A quadcopter's battery, up to 1.6 kg, is strapped onto this plate, which also closes the equipment bay below. It rests on eight 6 mm spacers tapped M3, at (±30, 33.5), (±27.5, −34.5), (±20, 114.5) and (±17.5, −98) mm from the body's centre, x right and y forward. At 5 g the battery presses down with 78 N at the centre, and its 20 mm wide strap, which goes round the plate there, must not creep along it. Leads have to pass from the bay to the battery. The kit is for rental, so price and mass both count; yearly need is 1,000.

The battery load falls between the four middle spacers, a span of 68 mm. I take 2.5 mm phenolic laminate, a cheap and light sheet, drilled and routed in one set-up.

The plate is 43.6 mm wide under the battery. Two nibs on each edge, 28 mm apart, stand out 2.5 mm and trap the 20 mm strap. Each spacer screw sits in an ear of 4.7 mm radius, which leaves 3.1 mm beside the hole. A window ahead of the strap passes the leads. Between the nose screws the plate is cut back to y = 79 mm, which leaves that end of the bay open from above. Slanted vents and five spare 4.8 mm holes complete it.

The vents cost strength. In 2 mm sheet I estimate 50 MPa at about 73 N, just short of the 78 N asked. That is why the sheet is 2.5 mm: bending strength grows with the square of the thickness, so 50 MPa comes only at 73 × (2.5/2)² = 114 N, for a quarter more mass. An M3 × 8 screw still reaches 5.5 mm into its spacer.

CAD program (FreeCAD, mm):

```python
"""Top plate. Closes the bay and carries the battery."""

import math
import FreeCAD as App
import Part
from FreeCAD import Vector

PLATE_T = 2.5  # 2 mm is just too weak for the battery at 5 g
M3_CLEAR = 3.2
FRONT_POST, REAR_POST = (30, 33.5), (27.5, -34.5)
NOSE_POST, TAIL_POST = (20, 114.5), (17.5, -98)
EAR_R = 4.7
TOP_EDGE, TOP_TAIL_EDGE = 21.8, 17.2
STRAP_NIB = 14
SPARE_D, SPARE_R = 4.8, 5.7  # spare holes and ears for accessories
SPARE_REAR, SPARE_FRONT, SPARE_MID = (32.7, 66), (28.5, 95.5), (0, 71.3)


def strap_nib(y, blend=1.2, half=3.2):
    """A nib that keeps the battery strap from sliding."""
    return [(TOP_EDGE + blend, y - half, -blend), (TOP_EDGE + 0.9, y, 1.6), (TOP_EDGE + blend, y + half, -blend)]


TOP = [(0, -99, -12.4), (*TAIL_POST, EAR_R), (19.8, -89.5, 2.4), (TOP_TAIL_EDGE + 3, -82, -3), (TOP_TAIL_EDGE + 9, -48.5, -9),
       (*REAR_POST, EAR_R), (TOP_EDGE + 5.5, -23.5, -5.5), *strap_nib(-STRAP_NIB), *strap_nib(STRAP_NIB), (TOP_EDGE + 6.5, 22, -6.5),
       (*FRONT_POST, EAR_R), (TOP_EDGE + 1.2, 39.8, -1.2), (TOP_EDGE + 4.5, 55.3, -4.5), (*SPARE_REAR, SPARE_R), (32, 80, -8), (29, 83.8, -5),
       (*SPARE_FRONT, SPARE_R), (*NOSE_POST, EAR_R), (18.5, 98.3, -3), (0, 96.3, -17)]
VENT_R, VENT_PITCH, VENTS = 1.6, 20.7, 3
WIDE_VENT = [(6.8, 35.4), (6.8, 30.5), (14.7, 23), (14.7, 28)]
NARROW_VENT = [(5.6, -25), (5.6, -31), (10.4, -35.6), (10.4, -29.8)]
LONG_VENT = [(11.9, 59.6), (11.9, 46.3), (14.9, 42.8), (14.9, 58.6)]
NOSE_VENT = [(9.2, 70.8), (12.8, 68.9), (16.3, 74.2), (12, 75), (9.2, 73)]
LEAD_WINDOW = [(0, 53.7, -1.8), (3.6, 54.6, 1.5), (3.6, 62.6, 1.5), (0, 75, -11.2)]


def tangent(row, following):
    """The ends of the line from one arc to the next."""
    (x0, y0, r0), (x1, y1, r1) = row, following
    heading = math.atan2(y1 - y0, x1 - x0) - math.asin((r1 - r0) / math.hypot(x1 - x0, y1 - y0))
    out = Vector(math.sin(heading), -math.cos(heading), 0)
    return Vector(x0, y0, 0) + out * r0, Vector(x1, y1, 0) + out * r1


def outline(rows):
    """The face inside a ring of arcs and their tangents."""
    tangents = [tangent(*pair) for pair in zip(rows, rows[1:] + rows[:1])]
    edges = []
    for (x, y, r), (_, arrive), (leave, after) in zip(rows, tangents[-1:] + tangents, tangents):
        chord = leave - arrive
        middle = Vector(x, y, 0) + Vector(chord.y, -chord.x, 0) * (r / chord.Length)
        edges += [Part.Arc(arrive, middle, leave).toShape(), Part.LineSegment(leave, after).toShape()]
    return Part.Face(Part.Wire(edges))


def symmetric(half):
    """The rows of a right half, with those of the left."""
    return half + [(-x, y, r) for x, y, r in reversed(half) if x]


def both(*places):
    """Each place on the right, and its twin on the left."""
    return [(side * x, y) for x, y in places for side in (1, -1)]


MID_POSTS, NOSE_POSTS, TAIL_POSTS = both(FRONT_POST, REAR_POST), both(NOSE_POST), both(TAIL_POST)

up = Vector(0, 0, PLATE_T)
plate = outline(symmetric(TOP)).extrude(up)

cuts = [outline(symmetric(LEAD_WINDOW)).extrude(up)]
for points, count in ((WIDE_VENT, VENTS), (NARROW_VENT, VENTS), (LONG_VENT, 1), (NOSE_VENT, 1)):
    right = outline([(x, y, VENT_R) for x, y in points]).extrude(up)
    left = right.mirror(Vector(0, 0, 0), Vector(1, 0, 0))
    cuts += [vent.translated(Vector(0, -k * VENT_PITCH, 0)) for k in range(count) for vent in (right, left)]

cuts += [Part.makeCylinder(M3_CLEAR / 2, PLATE_T, Vector(x, y, 0))
         for x, y in MID_POSTS + NOSE_POSTS + TAIL_POSTS]
cuts += [Part.makeCylinder(SPARE_D / 2, PLATE_T, Vector(x, y, 0))
         for x, y in both(SPARE_REAR, SPARE_FRONT) + [SPARE_MID]]

result = plate.cut(cuts)
Part.show(result)
```
